Each of a robot's two drive wheels hangs in a swing arm made from a pair of side plates, 76 mm apart over their outsides. Design that plate so that one form serves all four places, 1,200 a year.

Use the wheel's axis as datum, y to the rear, z up, in mm. The pivot tube lies at (-180, 0). At the axis, a 62 square gearbox and a bearing housing clamp the outer plate with four M6 screws on a 48 square; a 42 spigot joins them through it. The same screw square holds the inner plate. A bent steel bridge ties the pair: upright at y 44 up to z 24, with a shelf at z -12.5 that runs back to y 99.

A spring presses the shelf down at y 76 with up to 240 N. The tyre bears 325 N, 60 outboard of the outer plate. The floor is at z -62.5. Expect damp dust.

The plate is flat, 4 mm S235, laser cut, so it welds to the bridge and the tube. Having no bends, it serves left and right, inside and outside.

The outline follows the load. It is 66 mm deep at the wheel's axis, tapers to 34 mm at the pivot, and has a tail to y 101 beside the shelf. Its lower edge stays 29.5 mm above the floor.

The overhung tyre twists the pair with 325 N x 98 mm = 32 N m, which is 0.44 kN up on one plate and down on the other at the pivot. At the first pair of screw holes, 156 mm from the pivot, that bends a plate to about 35 MPa. Strength is ample; the depth is there to surround the gearbox's screws.

The central hole is 42.4 mm, so the spigot centres the housing and the plate does not. The screw holes are 6.6 mm. The tube's hole is 22.2 mm, a close fit for welding.

The part in CadQuery (millimetres):

```python
"""Carrier cheek. A side of the swing arm, about the wheel's axis; its tail carries the spring's shelf."""

import cadquery as cq

WHEEL_D = 125
AXLE_Y = 35
AXLE_Z = WHEEL_D / 2
PIVOT_Y = AXLE_Y - 180
PIVOT_Z = AXLE_Z
HEAVY = 4
GEARBOX_BOLTS = 48
BEARING = (20, 42, 12)  # 6004-2RS
SLEEVE_OD = 22
SPRING_Y = AXLE_Y + 76
SPRING_Z = 50
CARRIER_TAIL = SPRING_Y - AXLE_Y + 25
CLEAR = {3: 3.4, 4: 4.5, 5: 5.5, 6: 6.6, 8: 9, 10: 10.5, 12: 12.5}  # clearance holes

pivot, shelf = (PIVOT_Y - AXLE_Y, PIVOT_Z - AXLE_Z), SPRING_Z - AXLE_Z
outline = [(36, -33, 30), (-36, -33, 30), (pivot[0] - 17, -15, 14), (pivot[0] - 17, 15, 14), (-36, 33, 30), (40, 33, 10), (CARRIER_TAIL, shelf + 8, 4), (CARRIER_TAIL, shelf - 8, 4)]
cheek = (
    cq.Workplane("YZ")
    .polyline([(u, v) for u, v, radius in outline])
    .close()
    .moveTo(0, 0)
    .circle((BEARING[1] + 0.4) / 2)
    .rarray(GEARBOX_BOLTS, GEARBOX_BOLTS, 2, 2)
    .circle(CLEAR[6] / 2)
    .moveTo(*pivot)
    .circle((SLEEVE_OD + 0.2) / 2)
    .extrude(HEAVY)
)
for u, v, radius in outline:
    cheek = cheek.edges(cq.selectors.NearestToPointSelector((HEAVY / 2, u, v))).fillet(radius)

result = cheek
```
